Upper bearing for one folding arm of a small drone. It also keeps the arm and its click springs in place while the rest is assembled.

Origin on the fold axis; x outward from the body, y away from the body's middle, z up, in mm.

- The arm's journal is 5 across, rises to z 17 and carries leads up through it. It narrows upward by 0.6° a side and ends in a lead-in 0.3 high. At its foot it flares from 5 across at z 13.1 to 5.6 at z 12.8. The arm's top is at z 12.85.
- The lower shell's seats are at z 13: a screw hole for a 1.4 screw at (-7.4, 9.2), a 1.4 dowel 1.8 high at (-2.9, -9.3), and a 1.7 body screw that passes at (-4.7, -12).
- The upper shell's boss bears down at z 15 over that body screw.
- Two springs stand at x -5.7 to -5.25, out to y ±9.1, with their tops at z 12.7. They must not climb out.
- Side load on the journal: 54 N.
- 200,000 a year.

54 N sideways on a plastic journal is a matter of bearing length. A 2 mm plate alone, less a 0.4 mm chamfer at the bore's mouth, would give 54 / (5 x 1.6) = 6.8 MPa, so a ring of 6.9 mm outside diameter carries the bore on up to z 17. The chamfer and the journal's 0.3 mm lead-in leave 3.3 mm of the 4 mm to bear, and there the pressure is 54 / (5 x 3.3) = 3.3 MPa.

The cap is moulded in ABS. The bore starts at 5.1 mm and narrows slightly upward with the journal's own draft, so the play stays at 0.05 mm on each side. The chamfer at its mouth leads the journal in and clears the flare at the journal's foot.

The plate fills the height between the two shells' seats. It runs past both ends of the springs and so closes their pockets. The dowel and the cap's own screw hold it during assembly, on opposite sides of the axis. The body screw then clamps its ear between the shells.

CAD program (build123d, mm):

```python
"""Hinge cap B."""

import math
from functools import cache
from build123d import *

DRAFT = 1.0
LEAST_DRAFT = 0.6
CLEAR = 1.9
FINE_CLEAR = 1.6
BOSS = 4.0
PEG_HOLE = 1.5
JOURNAL = 5
JOURNAL_TOP = 17
HINGE_PLAY = 0.05
CAP_LOW, CAP_T, CAP_RING = 13, 2, 6.9
CAP = [(-9.2, -11, 1.6), (-4.8, -11, 1.2), (2, -2.4), (2, 2.4), (-1.2, 9.9, 1), (-4, 12.9), (-6, 12.4), (-7.4, 8, 3), (-7.4, -6, 1), (-9.2, -7.4, 1.2)]
CAP_SCREW, CAP_EAR, CAP_PEG = (-7.4, -9.2), (-4.7, 12), (-2.9, 9.3)  # its own screw; the shell's screw that passes through it; its dowel


def slope(degrees):
    return math.tan(math.radians(degrees))


def ring(points, z=0, inset=0):
    """The lines and arcs of an outline of (x, y, corner radius), drawn in by inset, at height z."""
    spots = [Vector(p[0], p[1], z) for p in points]
    hand = math.copysign(1, sum(a.cross(b).Z for a, b in zip(spots, spots[1:] + spots[:1])))
    corners = []
    for k, p in enumerate(spots):
        a, b = (p - spots[k - 1]).normalized(), (spots[(k + 1) % len(spots)] - p).normalized()
        turn, bisector = math.atan2(a.cross(b).Z, a.dot(b)), Vector(0, 0, 1).cross(a + b).normalized()
        p = p + bisector * (hand * inset / math.cos(turn / 2))
        r = points[k][2] if len(points[k]) > 2 else 0
        r = r and max(r - inset * hand * math.copysign(1, turn), 0.15)
        run = r * abs(math.tan(turn / 2))
        corners.append((p - a * run, r and p + bisector * math.copysign(r / math.cos(turn / 2) - r, turn), p + b * run))
    edges = []
    for (start, middle, end), after in zip(corners, corners[1:] + corners[:1]):
        edges += [Edge.make_three_point_arc(start, middle, end)] if middle else []
        edges.append(Edge.make_line(end, after[0]))
    return edges


def flank(a, b):
    """The flat, conical or ruled face between two matching edges."""
    if a.geom_type == GeomType.LINE:
        return Face(Wire.make_polygon([a @ 0, a @ 1, b @ 1, b @ 0]))
    c, shift = a.arc_center, b.arc_center - a.arc_center
    if math.hypot(shift.X, shift.Y) > 1e-7:
        return Face.make_surface_from_curves(a, b)
    return Face.revolve(Edge.make_line(a @ 0, b @ 0), math.degrees(a.length / a.radius), Axis(c, (a @ 0 - c).cross(a % 0)))


def stack(points, *levels, at=Plane.XY):
    """A solid through an outline at several (height, inset)."""
    rings = [ring(points, z, inset) for z, inset in levels]
    flanks = [flank(a, b) for low, high in zip(rings, rings[1:]) for a, b in zip(low, high)]
    return Solid(Shell([Face(Wire(rings[0])), *flanks, Face(Wire(rings[-1]))])).transform_shape(at.reverse_transform)


def block(points, z0, z1, draft=0, inset=0, at=Plane.XY):
    """An outline raised from z0 to z1, and narrowing on its way by the draft."""
    return stack(points, (z0, inset), (z1, inset + abs(z1 - z0) * slope(draft)), at=at)


def post(x, y, d, z0, z1, draft=0, at=Plane.XY):
    """A round post or hole of diameter d at z0, narrowing toward z1 by the draft."""
    base, h = Plane((x, y, z0), z_dir=(0, 0, z1 - z0)), abs(z1 - z0)
    return (Solid.make_cone(d / 2, d / 2 - h * slope(draft), h, base) if draft else Solid.make_cylinder(d / 2, h, base)).transform_shape(at.reverse_transform)


def turned(profile, x=0, y=0, at=Plane.XY):
    """A profile of (radius, height, corner radius) turned about an upright axis."""
    face = Face(Wire(ring(profile))).transform_shape(Plane.XZ.reverse_transform)
    return Solid.revolve(face, 360, Axis.Z).translate((x, y, 0)).transform_shape(at.reverse_transform)


@cache
def make_hinge_cap_a():
    """Upper bearing of the front left and the rear right arm. It holds the arm and its leaves on the lower shell."""
    top, seat = CAP_LOW + CAP_T, JOURNAL / 2 + HINGE_PLAY
    narrow = seat - (JOURNAL_TOP - CAP_LOW) * slope(LEAST_DRAFT)
    with BuildPart() as cap:
        add([block(CAP, CAP_LOW, top, DRAFT), post(*CAP_EAR, BOSS - 0.2, CAP_LOW, top, LEAST_DRAFT), post(0, 0, CAP_RING, CAP_LOW, JOURNAL_TOP, LEAST_DRAFT)])
        add(turned([(0, CAP_LOW), (seat + 0.4, CAP_LOW), (seat, CAP_LOW + 0.4), (narrow, JOURNAL_TOP), (0, JOURNAL_TOP)]), mode=Mode.SUBTRACT)
        add([post(*place, d, CAP_LOW, top) for place, d in ((CAP_SCREW, FINE_CLEAR), (CAP_EAR, CLEAR), (CAP_PEG, PEG_HOLE))], mode=Mode.SUBTRACT)
    return cap.part


@cache
def make_hinge_cap_b():
    """Of the front right and the rear left arm."""
    with BuildPart() as cap:
        add(make_hinge_cap_a())
        mirror(about=Plane.XZ, mode=Mode.REPLACE)
    return cap.part


result = make_hinge_cap_b()
```
